Sand thrown by a crawling robot's flippers must not enter its electronics box where a board tab and the servo leads pass the stern wall. Heights are in mm above the robot's belly, widths centred on the middle of the box.

- Opening to shut: 14 wide from height 20 to 38, then 12 wide up to 47.
- Seat inside the wall: 20 wide, 3.8 deep, floor at 19, inner wall up to 23. Beside the tab, the board's edge stands in line with that inner wall. Free height above it to 60.
- Board tab: 11.4 wide, from 36 to 37.6.
- Charge socket under the tab: 7.9 wide, 4.8 high.
- Switch on top of the tab: 9 wide, 3.5 high, its back against this part's outer face.
- Twelve wires, 1.3 across, four abreast and three high, centred at 26.5. Their plugs are already on.
- It goes over the tab after soldering and must come off again.

Five a year; no load but its own squeeze.

What passes through the wall is uneven, and the part has to slip over a finished board, so it must give. Closed-cell foam does, and a laser cuts the outline and windows from sheet without a die. The sheet must be EPDM foam free of PVC and neoprene, which give off hydrogen chloride under the laser.

The sheet is 4 mm thick in a 3.8 mm seat, so it is pinched in place without glue. It is 20 mm wide and runs from height 19 to 49, which overlaps the opening by 3 mm at each side and 2 mm at the top.

The windows for the tab and the socket are cut 0.2 mm small on every side, so the foam hugs them. The one above the tab lets the switch through as the foam is slipped on; afterwards the switch's back covers it.

The wires get a window of 5.6 × 4.2 mm. Their plugs wouldn't pass it, so a 0.4 mm slit runs down to the lower edge and the wires are pressed in sideways.

Foam alone doesn't keep sand out here. Packed tight, the wires measure 5.2 × 3.9 mm, so they lie loose in the window; a hole of about 0.5 mm stays open between every four of them, and the slit stands 0.4 mm open. Fine sand would pass all of these. The wires are therefore bedded in soft, non-setting putty through the foam's full 4 mm, and the slit is filled with it; the putty pulls off again with the foam. It is spread between the wires as they go in, because it wouldn't reach the inner holes afterwards, and the slit is filled last. The putty takes the shape of the gaps, so the model shows only the foam.

The model, in build123d:

```python
"""Stern baffle."""

from functools import cache
from build123d import *

PCB = 1.6
BAFFLE_W, BAFFLE_T, BAFFLE_Z, BAFFLE_R, BAFFLE_SQUEEZE, BAFFLE_SLIT = 20, 4, (19, 49), 1, 0.2, 0.4
LEADS_Z = 26.5  # where the servo leads leave the stern slot
POST_TOP = 36
SWITCH_H = 3.5
TAB_W = 11.4
PH_W = 7.9
PH_H = 4.8
BUS_WIRE = 1.3
BUS_GAP = BUS_WIRE + 0.1
TAB_WINDOWS = [(width - 2 * BAFFLE_SQUEEZE, POST_TOP - below + BAFFLE_SQUEEZE, POST_TOP + PCB + above - BAFFLE_SQUEEZE) for width, below, above in ((TAB_W, 0, 0), (PH_W, PH_H, SWITCH_H))]
LEADS_WINDOW = (4 * BUS_GAP, 3 * BUS_GAP)


@cache
def make_stern_baffle():
    """EPDM foam behind the opening in the stern wall; its y is the height above the belly. It hugs the power board's tab, putty seals the servo leads,
    and the switch's back shuts the window above the tab."""
    low, high = BAFFLE_Z
    with BuildPart() as baffle:
        with BuildSketch():
            with Locations((0, (low + high) / 2)):
                RectangleRounded(BAFFLE_W, high - low, BAFFLE_R)
            for width, bottom, top in TAB_WINDOWS:
                with Locations((0, (bottom + top) / 2)):
                    Rectangle(width, top - bottom, mode=Mode.SUBTRACT)
            with Locations((0, LEADS_Z)):  # the leads are pressed in through the slit, with putty between them and in the slit
                Rectangle(*LEADS_WINDOW, mode=Mode.SUBTRACT)
                Rectangle(BAFFLE_SLIT, LEADS_Z - low, align=(Align.CENTER, Align.MAX), mode=Mode.SUBTRACT)
        extrude(amount=BAFFLE_T)
    return baffle.part


result = make_stern_baffle()
```
